- Carries 630 A, and 25 kA for one second, through a cast resin bushing at 23.4 kV to earth.
- Datum: mid length on the axis. Contact faces at ±140.2.
- Each face takes a cable lug with a 17 mm hole, clamped by an M16 stud that enters 25 mm. Tightening: 50 Nm, giving 16 kN of tension. Side pull at a face: 2.67 kN.
- Resin is cast round it, starting 1.5 mm below each face. Its outside is a cone, 39.9 mm across there and 61.5 mm across 103.7 mm further in.
- At each end the connector's inner screen, live like the conductor, surrounds the resin round the contact face.
- An earthed screen of 61 mm bore surrounds the middle; rivets inside it leave 59 mm for the conductor to pass at assembly.
- Must not turn or slide in the resin, nor let gas through.
- Keep it light: the whole bushing is held in one hand.
- 6,000 a year, without forging tools.

Lug and resin want opposite things: a wide face at the ends, a thin rod between. I turn half-hard copper bar to 25 mm and leave a 32 mm head, 6 mm long, at each end. The face keeps about 530 mm² of flat outside the thread's mouth, and the ends are silvered.

The rod runs at 1.3 A/mm². Round the thread the wall is 290 mm², which means 2.2 A/mm² and at most 55 MPa from the stud. More than 9 mm of resin covers the rod, but only about 4 mm the heads. That thin resin is no barrier to earth: the heads lie inside the connector's live screen, at the same voltage.

Flares of 15 degrees with 10 mm blends join rod and head without an edge in the field, and lock the rod lengthwise. A band behind each thread, from 45 to 75 mm below the face, is diamond-knurled against the 50 Nm, though drawn plain. Both M16 holes are blind, tapped 36 mm and drilled 42, so 30 mm of thread is full and no gas passes through them.

The part in CadQuery (millimetres):

```python
"""Conductor."""

from math import radians, tan
import cadquery as cq

DRILL_POINT = 140
CONE_L = 103.7
SHOULDER_L = 16
REAR_SHOULDER_L = 15
FLANGE_T = 19
COLLAR_L = 20
COLLAR_Z = -FLANGE_T - COLLAR_L
REAR_FOOT_Z = COLLAR_Z - REAR_SHOULDER_L
FRONT_TIP_Z, REAR_TIP_Z = SHOULDER_L + CONE_L, REAR_FOOT_Z - CONE_L
ROD_D = 25  # 1.3 A/mm2
HEAD_D, PROUD, HEAD_EDGE_R = 32, 1.5, 0.5
HEAD_L, FLARE, FLARE_R = 6, 15, 10  # the two flares lock the rod lengthwise
FLARE_L = (HEAD_D - ROD_D) / 2 / tan(radians(FLARE))
ROD_L = FRONT_TIP_Z - REAR_TIP_Z + 2 * PROUD
STUD_D, STUD_PITCH, STUD_MOUTH_D = 16, 2, 17  # ISO 261 M16, for the connector's stud
STUD_DEPTH, STUD_DRILLED = 36, 42  # 30 of full thread, then three pitches for the tap's lead


def tapped_hole(face_z, d, pitch, mouth_d, depth, drilled):
    """Half section of a countersunk blind thread with its tap drill."""
    core_r = (d - pitch) / 2
    point = core_r / tan(radians(DRILL_POINT / 2))
    steps = [(0, 0), (0, drilled + point), (core_r, drilled), (core_r, depth),
             (d / 2, depth), (d / 2, (mouth_d - d) / 2), (mouth_d / 2, 0)]
    return [(r, face_z - down) for r, down in steps]


# The two knurled bands are drawn plain
end = ROD_L / 2
corners = [  # radius, place along the axis, rounding
    (ROD_D / 2, end - HEAD_L - FLARE_L, FLARE_R),
    (HEAD_D / 2, end - HEAD_L, FLARE_R),
    (HEAD_D / 2, end, HEAD_EDGE_R),
]
# the far end is like the near one
corners = [(r, -z, rounding) for r, z, rounding in reversed(corners)] + corners

section = cq.Sketch().polygon(
    [(0, -end), *[(r, z) for r, z, _ in corners], (0, end), (0, -end)]
)
for r, z, rounding in corners:
    section = (
        section.vertices(cq.selectors.NearestToPointSelector((r, z, 0)))
        .fillet(rounding)
        .reset()
    )

stud_hole = (
    cq.Workplane("XZ")
    .polyline(tapped_hole(end, STUD_D, STUD_PITCH, STUD_MOUTH_D, STUD_DEPTH, STUD_DRILLED))
    .close()
    .revolve(360, (0, 0, 0), (0, 1, 0))
)

conductor = (
    cq.Workplane("XZ")
    .placeSketch(section)
    .revolve(360, (0, 0, 0), (0, 1, 0))
    .cut(stud_hole)
    .cut(stud_hole.mirror("XY"))
)

result = conductor
```
